Carrier that holds a mower's blade motor and slides with it over 40 mm of cutting height. Origin: the carrier's underside on the motor axis; z up, cutter at its highest.

- Motor: 45 across, 54 long, face at z 3, collar 19 across and 1.5 proud; four M3 threads at (±10.6, ±10.6). Sealed by a 36 × 2 O-ring.
- Guide rods, 6 across, at (±40, 22). Between their end bosses, z 85.2 to 111.2 is free for guides at both ends of travel.
- Lifting cam: axis at (0, 50), helical edges at radii 14 to 17.5 that leave 11.8 between them, lower edge at z 83.7. Slope 26 degrees.
- A fixed frame, z 32 to 35, has an opening 57 square with 10.5 corners.
- A blade guard and a rubber flange fix underneath at (±19.5, ±19.5).
- Loads: 20 N axial, 0.25 N m, knocks on the guard.
- 50,000 a year.

A push from a point beside the guide rods can jam the cup, so the guides come first. The finger touches the cam 42 mm from either rod. At a friction of 0.2 a sleeve must exceed 2 × 0.2 × 42 = 17 mm; these are 24.2 mm long. One is reamed to 6.1 mm and guides; the other, at 6.2 mm, takes up scatter in the rods' spacing. Gussets of 3.5 mm tie them to the cup.

Stiffness suggests PA6-GF30, injection moulded, with 2.5 mm walls. The cup is 54 mm square and widens upward by 0.8 degrees. The gap to the frame is thus 1.0 mm at the highest cut and 0.45 at the lowest, so the frame takes a knock before the rods bend far.

The finger is 4 mm wide and 10 high, rounded below where it rides the ramp. The floor has a groove for the O-ring and four bosses for the guard's screws.

The model, in CadQuery:

```python
"""Motor cup. Carries the cutter motor, slides on the guide rods, and rests on the cam by its finger.
The origin lies on the motor axis, 74 below the cup's underside, so heights here are 74 more than in the brief."""

import math
import cadquery as cq

CUTTER_Y = 75
KNOB_Y = 125
FLOOR_Z = 74
CUP_TOP = 168
CUP_SIDE = 54
CUP_GUSSET, GUSSET_T = [(27, -8), (45, 20), (41, 27), (21, 27)], 3.5  # joins a sleeve to the cup's wall
GUIDES = [(40, 22), (-40, 22)]
SLEEVE = (160, 184.2)
SLEEVE_BORES = 6.2, 6.1  # reamed and greased; the close one is on the side to which the rising ramp pushes, and the wider one takes up the scatter of the rods' distance
GUARD_SCREWS = [(i * 19.5, j * 19.5) for i in (1, -1) for j in (1, -1)]
MOTOR_SCREWS = [(i * 10.6, j * 10.6) for i in (1, -1) for j in (1, -1)]
RAMP_Z = 158


def lean(height, draft):
    return abs(height) * math.tan(math.radians(draft))


def box(side, radius):
    """A rounded square."""
    return cq.Sketch().rect(side, side).vertices().fillet(radius)


def pad(side, radius, z0, z1, draft):
    """A rounded square raised from z0 to z1, widening by the draft."""
    grow = lean(z1 - z0, draft)
    top = box(side + 2 * grow, radius + grow).moved(cq.Location((0, 0, z1 - z0)))
    return cq.Workplane("XY", origin=(0, 0, z0)).placeSketch(box(side, radius), top).loft(ruled=True)


def turned(profile, points):
    """A profile of (radius, z) revolved about an upright axis at each of the points."""
    solid = cq.Workplane("XZ").polyline(profile).close().revolve(360, (0, 0, 0), (0, 1, 0))
    return cq.Workplane("XY").pushPoints(points).eachpoint(solid.val())


def boss(screw, root, top, points):
    """A boss for a thread-forming screw, twice as wide as the screw at its top."""
    return turned([(0, root), (screw + lean(top - root, 0.6), root), (screw, top), (0, top)], points)


def pilot(screw, mouth_z, end, points):
    """The cored hole for a thread-forming screw, with its lead-in."""
    r = 0.41 * screw
    return turned([(0, mouth_z), (r + 0.4, mouth_z), (r, mouth_z + 0.5), (r - lean(end - mouth_z, 0.5), end), (0, end)], points)


CAM_Y = KNOB_Y - CUTTER_Y

grow, (low, high) = 0.8, SLEEVE

finger = (
    cq.Workplane("XZ", origin=(0, CUP_SIDE / 2, 0))
    .polyline([(-2, CUP_TOP), (2, CUP_TOP), (1.85, RAMP_Z), (-1.85, RAMP_Z)])
    .close()
    .extrude(-(CAM_Y - 13 - CUP_SIDE / 2))
    .edges("|Y")
    .edges("<Z")
    .fillet(1.8)
)
gussets = (
    cq.Workplane("XY", origin=(0, 0, CUP_TOP))
    .polyline(CUP_GUSSET)
    .close()
    .extrude(-GUSSET_T, taper=1)
    .mirror("YZ", union=True)
)
sleeves = turned(
    [
        (0, low),
        (11.4 / 2 - lean(CUP_TOP - low, 0.7), low),
        (11.4 / 2, CUP_TOP),
        (11.4 / 2 - lean(high - CUP_TOP, 0.7), high),
        (0, high),
    ],
    GUIDES,
)

part = (
    pad(CUP_SIDE, 9, FLOOR_Z, CUP_TOP, grow)
    .union(gussets)
    .union(sleeves)
    .union(finger)
    .cut(pad(CUP_SIDE - 2 * 2.5, 9 - 2.5, FLOOR_Z + 3, CUP_TOP + 1, grow))
    .union(boss(2.9, FLOOR_Z + 2, FLOOR_Z + 12, GUARD_SCREWS))
)

part = (
    part.copyWorkplane(cq.Workplane("XY", origin=(0, 0, FLOOR_Z)))
    .circle(19.2 / 2)
    .cutBlind(3)
    .pushPoints(MOTOR_SCREWS)
    .circle(3.4 / 2)
    .cutBlind(3)
    .copyWorkplane(cq.Workplane("XY", origin=(0, 0, FLOOR_Z + 1.5)))
    .circle(41 / 2)
    .circle(35.6 / 2)
    .cutBlind(1.5)
    .cut(pilot(2.9, FLOOR_Z, FLOOR_Z + 10, GUARD_SCREWS))
)

for guide, d in zip(GUIDES, SLEEVE_BORES):
    part = part.cut(
        turned([(0, low), (3.6, low), (d / 2, low + 0.6), (d / 2, high - 0.6), (3.6, high), (0, high)], [guide])
    )

result = part
```
